The body of a small vibrating drawing robot carries everything else; its flat top is z = 0 and the upright axis of the first of its two motor seats is the origin. It takes a 20 x 15 x 25 mm motor with a 6 mm collar, front face at z 11.5, at y 0 or -17.5, pressed up with 55 N by a cup screwed on at x ±16, z -11.2; three 3.4 mm arm forks on M3 bolts 42 mm out at 90°, 210° and 330°; barbed 4.5 mm eye pegs at (±21.3, -41.3); a guard screwed on at (±27.3, -8.75); an AA cell, 13.7 to 14.5 mm across, below along y 24, between contacts at x -33.7 and 23.7; a slide switch at (32.3, 21.3); and 5 mm wire eyelets at (±25.5, 2), flanges at z -10.5, in each of which a cap pushed in from below clamps two 1 mm leads. Children handle it, the motor shakes it with 5 N, and 100,000 are needed yearly.

So many fixed positions in one piece call for a moulding. ABS is tough in children's hands, takes tapping screws and can be heat staked over the switch and eyelets.

Everything draws straight up or down, so the mould has no side cores. The cell's retaining lips would be undercuts, so a 38 x 3 mm slot through the plate above each lets the tool form its upper side. The lips stand 12.7 mm apart on 1.3 mm walls that spring, and hold even a 13.7 mm cell.

The disc is 2 mm thick. Round pads bring it to 3.2 mm at the arm bolts, 0.2 mm less than the forks, so the bolts close them on flat friction faces. A tower with a 1.8 mm roof takes the motor's 55 N. Four slim crush ribs in each seat centre the can despite the draft. Scallops beside each lug give the arms room to swing.

The part in build123d (millimetres):

```python
"""Base plate. With staked=False the studs stand as moulded."""

import math
from build123d import *

DRAFT = 0.6
WALL = 1.5
EDGE = 0.3
LEAD_IN = 0.3
PLATE_R = 52
PLATE_T = 2
ARM_BEARINGS = (210, 330, 90)
LUG_R = 42
LUG_TIP = 50
LUG_CORNER = 2.2
LUG_PAD_D, LUG_PAD_LEAD = 11.6, 0.4
SCALLOP_AT = 52.6
SCALLOP_ANGLE = 17.5
SCALLOP_R = 9.4
SEAT_PITCH = 17.5
SEAT_YS = (0, -SEAT_PITCH)
SEAT_D = 20.3
SEAT_FLATS = 15.3
COLLAR_HOLE = 6.3
TOWER_H = 13.3
TOWER_WALL = 1.8
SKIRT_Z = -11.2
MOTOR_Z = TOWER_H - TOWER_WALL  # the seats' roof, on which the cover's pad presses the motor's front face
SEAT_RIB_R, SEAT_RIB_L, SEAT_RIB_TAPER, SEAT_RIB_GRIP = 0.7, 8, 2.5, 0.07  # four crush ribs centre the can
COVER_SCREW_X = 16
COVER_BOSS_D = 6.6
COVER_FLOOR = 1.5
COVER_TAG_ROOM = 10.4
SCREW_PILOT, PILOT_DEPTH = 1.85, 8.5
MOTOR_D, MOTOR_FLATS = 20, 15
DOME_SCREW_X = 27.3
DOME_Y = -SEAT_PITCH / 2
DOME_BOSS_D, DOME_BOSS_Z = 5, -PILOT_DEPTH
EYE_X, EYE_Y = 21.3, -41.3
SOCKET_D, SOCKET_H = 9.3, 12.7
SOCKET_RIB_D, SOCKET_RIB_H, SOCKET_RIB_ANGLE = 1.7, 10.4, 60
STALK_D = 4.5
PEG_SOLID = 5
PEG_FLAT = 1.3
PEG_PLAY = 0.15
PEG_BARB_ROOM = 6.3
CELL_D, CELL_L = 14.3, 50.3
BAY_Y = 24
BAY_HALF = 7.5
BAY_PLUS_X = -33.7
BAY_Z = -17
BAY_RETURN = 3.2
CELL_Z = -PLATE_T - CELL_D / 2
SLOT_HALF_L, SLOT_W = 19, 3
LIP_HALF, LIP_RAMP_Z, LIP_Z, LIP_END_Z, LIP_WALL = 6.35, -8.8, -11.15, -15, 1.3  # as moulded; the thinnest cell springs each lip 0.1
LIP_HALF_L, LIP_WALL_TIP_X, LIP_WALL_FOOT_X, LIP_WALL_FOOT_R = 10, 11, 12, 5
GUIDE_GAP, GUIDE_T, GUIDE_H = 1, 1.25, 3
CONTACT_T = 0.4
DIMPLE_H = 1.3
CONTACT_TAG_X = 4.8
CONTACT_TAG_Z = CELL_Z - CONTACT_TAG_X
SHROUD_GAP, SHROUD_T, SHROUD_L = 3.8, 1.5, 4.6  # two cheeks, between which each tag and its solder joint lie sunk
SPRING_FITTED = 5
CELL_PLUS_X = BAY_PLUS_X + CONTACT_T + DIMPLE_H
BAY_MINUS_X = CELL_PLUS_X + CELL_L + SPRING_FITTED + CONTACT_T
TERMINAL_X, TERMINAL_Y, TERMINAL_Z, TERMINAL_BOSS_D = 25.5, 2, -10.5, 7.8
EYELET_D = 5
EYELET_T = 0.3
EYELET_FLANGE = 7.5
EYELET_PLAY, EYELET_STUD_R, EYELET_STUD_ANGLE, STUD_POST_D = 0.25, 4.95, 30, 3
EYELET_STUD_D, EYELET_HEAD_D, EYELET_HEAD_H = 2.2, 4.2, 0.9
LEAD_GRIP = 0.85
CLIP_T, CLIP_PITCH, CLIP_Z, CLIP_DEPTH, CLIP_RIB_T = WALL, 2.1, -13, 2.3, 1.2
CLIP_Y = 8.8
PLUS_CLIP_X, PLUS_CLIP_Y = BAY_PLUS_X - WALL / 2, 13.6  # a wing of the bay's end wall
SWITCH_X, SWITCH_Y = 32.3, 21.3
FRAME_W, FRAME_L, FRAME_H, FRAME_T = 8.6, 20, 1.2, 1.1
WELL_DEPTH = 1.6
SWITCH_SEAT_Z = -2.6
SWITCH_LUG_L, SWITCH_LUG_T, SWITCH_LUG_PITCH = 27, 0.5, 23
STAKE_D, STAKE_HEAD_D, STAKE_HEAD_H = 2, 3.2, 0.6
LEVER_W = 3
LEVER_L = 3.6
SWITCH_TRAVEL = 5
BOLT_HOLE = 3.2
STRAP_T = 1.6
TONGUE_T = 2 * STRAP_T
ON_BASE = (Align.CENTER, Align.CENTER, Align.MIN)
UNDER = (Align.CENTER, Align.CENTER, Align.MAX)


def level(z):
    return Plane.XY.offset(z)


def lean(height, angle=DRAFT):
    return abs(height) * math.tan(math.radians(angle))


def seats_outline(wall, z):
    """The outline round both motor seats, wall outside them."""
    with BuildSketch(level(z)) as outline:
        with Locations((0, -SEAT_PITCH / 2)):
            SlotCenterToCenter(SEAT_PITCH, SEAT_D + 2 * wall, rotation=90)
            Rectangle(2 * SEAT_D, SEAT_PITCH + SEAT_FLATS + 2 * wall, mode=Mode.INTERSECT)
    return outline.sketch


def lug_pad():
    """The friction faces of a lug, chamfered to enter the support's fork"""
    with BuildPart(mode=Mode.PRIVATE) as pad:
        Cylinder(LUG_PAD_D / 2, TONGUE_T)
        chamfer(edges().filter_by(GeomType.CIRCLE), LUG_PAD_LEAD)
    return pad.part


def stud(d, head_d, head_h, grip, staked):
    """A heat stake that hangs from z = 0 and holds a sheet of thickness grip."""
    with BuildPart(mode=Mode.PRIVATE) as pin:
        Cylinder(d / 2, grip, align=UNDER)
        with Locations((0, 0, -grip)):
            if staked:
                Cylinder(head_d / 2, head_h, align=UNDER)
            else:
                Cylinder(d / 2, head_h * (head_d / d) ** 2, align=UNDER)
    return pin.part


def lead_slot(depth):
    """The section of a slot that pinches a lead; its flared mouth is at y = 0, its floor below."""
    side = ((LEAD_GRIP / 2 + LEAD_IN / 2, 0), (LEAD_GRIP / 2, -LEAD_IN), (LEAD_GRIP / 2, -depth))
    with BuildSketch(mode=Mode.PRIVATE) as slot:
        Polygon(*[(-x, y) for x, y in side], *side[::-1], align=None)
    return slot.sketch


def lead_clip(leads):
    """A post under the plate, with a slot along y for each lead."""
    with BuildPart(mode=Mode.PRIVATE) as clip:
        with BuildSketch(level(-PLATE_T)):
            Rectangle((leads + 1) * CLIP_PITCH - LEAD_GRIP + 2 * lean(CLIP_Z), CLIP_T)
        extrude(amount=CLIP_Z + PLATE_T, taper=DRAFT)
        with BuildSketch(Plane((0, 0, CLIP_Z), x_dir=(1, 0, 0), z_dir=(0, 1, 0))):
            with GridLocations(CLIP_PITCH, 1, leads, 1):
                add(lead_slot(CLIP_DEPTH))
        extrude(amount=CLIP_T, both=True, mode=Mode.SUBTRACT)
    return clip.part


def eye_socket(rib_angle):
    with BuildPart(mode=Mode.PRIVATE) as socket:
        Cone(SOCKET_D / 2 + lean(SOCKET_H) / 2, SOCKET_D / 2 - lean(SOCKET_H) / 2, SOCKET_H, align=ON_BASE)
        fillet(edges().sort_by(Axis.Z)[-1], 0.5)
        with PolarLocations(SOCKET_D / 2, 4, rib_angle):
            Cone(SOCKET_RIB_D / 2 + lean(SOCKET_RIB_H), SOCKET_RIB_D / 2, SOCKET_RIB_H - SOCKET_RIB_D / 2, align=ON_BASE)
            with Locations((0, 0, SOCKET_RIB_H - SOCKET_RIB_D / 2)):
                Sphere(SOCKET_RIB_D / 2)

        # The hole is round above and D-shaped below; the step between them stops the eye
        waist_r, waist_z = (STALK_D + PEG_PLAY) / 2, SOCKET_H - PEG_SOLID
        with Locations((0, 0, waist_z)):
            Cone(waist_r, waist_r + lean(PEG_SOLID), PEG_SOLID, align=ON_BASE, mode=Mode.SUBTRACT)
        with BuildSketch(level(waist_z)):
            Circle(waist_r)
            with Locations((0, PEG_FLAT + PEG_PLAY)):
                Rectangle(SOCKET_D, SOCKET_D, align=(Align.CENTER, Align.MIN), mode=Mode.SUBTRACT)
        extrude(amount=-waist_z, taper=-DRAFT, mode=Mode.SUBTRACT)
    return socket.part


def switch_frame():
    with BuildPart(mode=Mode.PRIVATE) as frame:
        with BuildSketch():
            RectangleRounded(FRAME_W, FRAME_L, 1.3)
        extrude(amount=FRAME_H)
        fillet(edges().group_by(Axis.Z)[-1], 0.4)
    return frame.part


def bay_wall():
    """One side wall of the battery bay, about the bay's middle line. Its foot runs out in a radius short of the slot's corners, so that no notch lies where it springs."""
    tip_y = BAY_HALF - lean(LIP_END_Z)
    with BuildPart(mode=Mode.PRIVATE) as wall:
        with BuildSketch(Plane.XZ):
            Polygon((-LIP_WALL_FOOT_X, -PLATE_T), (-LIP_WALL_TIP_X, LIP_END_Z), (LIP_WALL_TIP_X, LIP_END_Z), (LIP_WALL_FOOT_X, -PLATE_T), align=None)
            plate_strip = Rectangle(2 * SLOT_HALF_L, PLATE_T, align=(Align.CENTER, Align.MAX))
            fillet(vertices().filter_by_position(Axis.X, -LIP_WALL_FOOT_X - EDGE, LIP_WALL_FOOT_X + EDGE).group_by(Axis.Y)[-1], LIP_WALL_FOOT_R)
            add(plate_strip, mode=Mode.SUBTRACT)
        extrude(amount=2 * BAY_HALF, both=True)
        with BuildSketch(Plane.YZ):
            Polygon((tip_y, LIP_END_Z), (tip_y + LIP_WALL, LIP_END_Z), (BAY_HALF + LIP_WALL, -PLATE_T), (BAY_HALF, -PLATE_T), align=None)
        extrude(amount=SLOT_HALF_L, both=True, mode=Mode.INTERSECT)
        with BuildSketch(Plane.YZ):
            Polygon((LIP_HALF, LIP_Z), (LIP_HALF, LIP_Z - 0.5), (BAY_HALF, LIP_END_Z), (BAY_HALF, LIP_RAMP_Z), align=None)
        extrude(amount=LIP_HALF_L, both=True)
    return wall.part


staked = True

with BuildPart() as plate:
    # Disc with three lugs, a scallop on each side of each
    with BuildSketch():
        Circle(PLATE_R)
        for side in (-1, 1):
            with PolarLocations(SCALLOP_AT, 3, ARM_BEARINGS[0] + side * SCALLOP_ANGLE):
                Circle(SCALLOP_R, mode=Mode.SUBTRACT)
        with PolarLocations(LUG_TIP + 2, 3, ARM_BEARINGS[0]):
            Rectangle(4, 2 * SCALLOP_R, mode=Mode.SUBTRACT)
        fillet([v for v in vertices() if Vector(v).length < PLATE_R - 0.1], LUG_CORNER)
        fillet([v for v in vertices() if Vector(v).length > PLATE_R - 0.1], 1)
    extrude(amount=-PLATE_T)
    fillet(edges().group_by(Axis.Z)[-1], EDGE)
    with Locations((0, 0, -PLATE_T / 2)), PolarLocations(LUG_R, 3, ARM_BEARINGS[0]):
        add(lug_pad())
        with Locations((0, 0, TONGUE_T / 2)):
            CounterSinkHole(BOLT_HOLE / 2, BOLT_HOLE / 2 + LEAD_IN, TONGUE_T, 90)

    # Motor tower, and the skirt that carries the seats on below the plate
    loft([seats_outline(TOWER_WALL, 0), seats_outline(TOWER_WALL - lean(TOWER_H, 1), TOWER_H)], ruled=True)
    fillet(edges().group_by(Axis.Z)[-1], 0.8)
    extrude(seats_outline(TOWER_WALL, -PLATE_T), SKIRT_Z + PLATE_T, taper=DRAFT)
    cover_screws = [(side * COVER_SCREW_X, y) for side in (-1, 1) for y in SEAT_YS]
    with BuildSketch(level(-PLATE_T)):
        with Locations(*cover_screws):
            Circle(COVER_BOSS_D / 2)
        with Locations(*[(0, y) for y in SEAT_YS]):
            Rectangle(2 * COVER_SCREW_X, WALL)
        with GridLocations(SEAT_D + TOWER_WALL, 1, 2, 1):
            Rectangle(WALL, COVER_TAG_ROOM + COVER_FLOOR, align=(Align.CENTER, Align.MIN))  # these shut the cover's lead slots
    extrude(amount=SKIRT_Z + PLATE_T, taper=DRAFT)
    with BuildSketch(level(MOTOR_Z)):
        add(seats_outline(0, 0))
        with Locations((0, -SEAT_PITCH / 2)):
            Rectangle(2 * SEAT_D, SEAT_PITCH - SEAT_FLATS, mode=Mode.SUBTRACT)
    extrude(amount=SKIRT_Z - MOTOR_Z - 1, taper=-DRAFT, mode=Mode.SUBTRACT)
    rib_x, rib_y = (size / 2 + SEAT_RIB_R - SEAT_RIB_GRIP for size in (MOTOR_D, MOTOR_FLATS))
    with Locations(*[(0, y, MOTOR_Z) for y in SEAT_YS]):
        Cylinder(COLLAR_HOLE / 2, TOWER_WALL, align=ON_BASE, mode=Mode.SUBTRACT)
        Cone(COLLAR_HOLE / 2 + LEAD_IN, COLLAR_HOLE / 2 - LEAD_IN, 2 * LEAD_IN, align=ON_BASE, mode=Mode.SUBTRACT)
        with Locations((-rib_x, 0), (rib_x, 0), (0, -rib_y), (0, rib_y)):
            Cone(SEAT_RIB_R - lean(SEAT_RIB_L, SEAT_RIB_TAPER), SEAT_RIB_R, SEAT_RIB_L, align=UNDER)
    with Locations(*[(x, y, SKIRT_Z) for x, y in cover_screws]):
        Cone(SCREW_PILOT / 2 + lean(PILOT_DEPTH) / 2, SCREW_PILOT / 2 - lean(PILOT_DEPTH) / 2, PILOT_DEPTH, align=ON_BASE, mode=Mode.SUBTRACT)

    # Bosses for the dome's screws
    with BuildSketch(level(-PLATE_T)):
        with Locations((-DOME_SCREW_X, DOME_Y), (DOME_SCREW_X, DOME_Y)):
            Circle(DOME_BOSS_D / 2)
    extrude(amount=DOME_BOSS_Z + PLATE_T, taper=1)
    with Locations((-DOME_SCREW_X, DOME_Y), (DOME_SCREW_X, DOME_Y)):
        Cone(SCREW_PILOT / 2 - lean(PILOT_DEPTH) / 2, SCREW_PILOT / 2 + lean(PILOT_DEPTH) / 2, PILOT_DEPTH, align=UNDER, mode=Mode.SUBTRACT)

    # Ribbed eye sockets, with room under each for the barbs of its eye
    for side in (-1, 1):
        with Locations((side * EYE_X, EYE_Y)):
            add(eye_socket(side * SOCKET_RIB_ANGLE))
        with Locations((side * EYE_X, EYE_Y, -PLATE_T)):
            Cylinder(PEG_BARB_ROOM / 2, PLATE_T, align=ON_BASE, mode=Mode.SUBTRACT)

    # Battery bay: two ends, each with guides for a contact, and a notch and two cheeks for its tag
    for x, way in ((BAY_PLUS_X, 1), (BAY_MINUS_X, -1)):
        with BuildSketch(level(-PLATE_T)):
            with Locations((x + way * (BAY_RETURN - WALL) / 2, BAY_Y)):
                Rectangle(BAY_RETURN + WALL, 2 * (BAY_HALF + WALL))
            with Locations((x + way * BAY_RETURN, BAY_Y)):
                Rectangle(2 * BAY_RETURN, 2 * BAY_HALF, mode=Mode.SUBTRACT)
            with Locations((x + way * (GUIDE_GAP + GUIDE_T / 2), BAY_Y)), GridLocations(1, 2 * BAY_HALF - GUIDE_H, 1, 2):
                Rectangle(GUIDE_T, GUIDE_H)
            with Locations((x - way * SHROUD_L / 2, BAY_Y)), GridLocations(1, SHROUD_GAP + SHROUD_T, 1, 2):
                Rectangle(SHROUD_L, SHROUD_T)
        extrude(amount=BAY_Z + PLATE_T, taper=DRAFT)
        with BuildSketch(level(CONTACT_TAG_Z)):
            with Locations((x, BAY_Y)):
                Rectangle(2 * WALL, SHROUD_GAP)
        extrude(amount=BAY_Z - CONTACT_TAG_Z, taper=-DRAFT, mode=Mode.SUBTRACT)

    # Two springy side walls whose lips press the cell against the plate; the slots let the mould form the lips
    with Locations((0, BAY_Y)), GridLocations(1, 2 * BAY_HALF - SLOT_W, 1, 2):
        Box(2 * SLOT_HALF_L, SLOT_W, PLATE_T, align=UNDER, mode=Mode.SUBTRACT)
    for turn in (0, 180):
        with Locations(Location((0, BAY_Y, 0), (0, 0, turn))):
            add(bay_wall())

    # Terminal bosses, each with three studs that are staked over the eyelet's flange
    seat_r, depth = (EYELET_D + EYELET_PLAY) / 2, -TERMINAL_Z - PLATE_T
    for side in (-1, 1):
        with Locations((side * TERMINAL_X, TERMINAL_Y, TERMINAL_Z)):
            Cone(TERMINAL_BOSS_D / 2, TERMINAL_BOSS_D / 2 + lean(depth, 1), depth, align=ON_BASE)
            with PolarLocations(EYELET_STUD_R, 3, EYELET_STUD_ANGLE):
                Cone(STUD_POST_D / 2, STUD_POST_D / 2 + lean(depth, 1), depth, align=ON_BASE)
                add(stud(EYELET_STUD_D, EYELET_HEAD_D, EYELET_HEAD_H, EYELET_T, staked))
            Cone(seat_r + LEAD_IN, seat_r - LEAD_IN, 2 * LEAD_IN, align=ON_BASE, mode=Mode.SUBTRACT)
            Cone(seat_r, seat_r - lean(depth), depth, align=ON_BASE, mode=Mode.SUBTRACT)

    # Clips that hold each terminal's two leads while its cap goes in, and one for the long battery lead
    with Locations((-TERMINAL_X, CLIP_Y), (TERMINAL_X, CLIP_Y)):
        add(lead_clip(2))
    with BuildSketch(level(-PLATE_T)):
        with Locations((-TERMINAL_X, CLIP_Y), (TERMINAL_X, CLIP_Y)):
            Rectangle(CLIP_RIB_T, CLIP_Y - TERMINAL_Y - EYELET_FLANGE / 2 + EDGE, align=(Align.CENTER, Align.MAX))
    extrude(amount=TERMINAL_Z + PLATE_T, taper=DRAFT)
    with Locations(Location((PLUS_CLIP_X, PLUS_CLIP_Y, 0), (0, 0, 90))):
        add(lead_clip(1))

    # Framed well for the switch lever, and the switch's seat with two studs
    with Locations((SWITCH_X, SWITCH_Y)):
        add(switch_frame())
    with Locations((SWITCH_X, SWITCH_Y, -PLATE_T)):
        Box(FRAME_W, SWITCH_LUG_L, -SWITCH_SEAT_Z - PLATE_T, align=UNDER)
    with BuildSketch(level(-WELL_DEPTH)):
        with Locations((SWITCH_X, SWITCH_Y)):
            RectangleRounded(FRAME_W - 2 * FRAME_T, FRAME_L - 2 * FRAME_T, 0.5)
    extrude(amount=WELL_DEPTH + FRAME_H, taper=-1, mode=Mode.SUBTRACT)
    with Locations((SWITCH_X, SWITCH_Y)):
        Box(LEVER_W + 0.8, LEVER_L + SWITCH_TRAVEL + 0.8, -SWITCH_SEAT_Z, align=UNDER, mode=Mode.SUBTRACT)
    with Locations((SWITCH_X, SWITCH_Y, SWITCH_SEAT_Z)), GridLocations(1, SWITCH_LUG_PITCH, 1, 2):
        add(stud(STAKE_D, STAKE_HEAD_D, STAKE_HEAD_H, SWITCH_LUG_T, staked))

result = plate.part
```
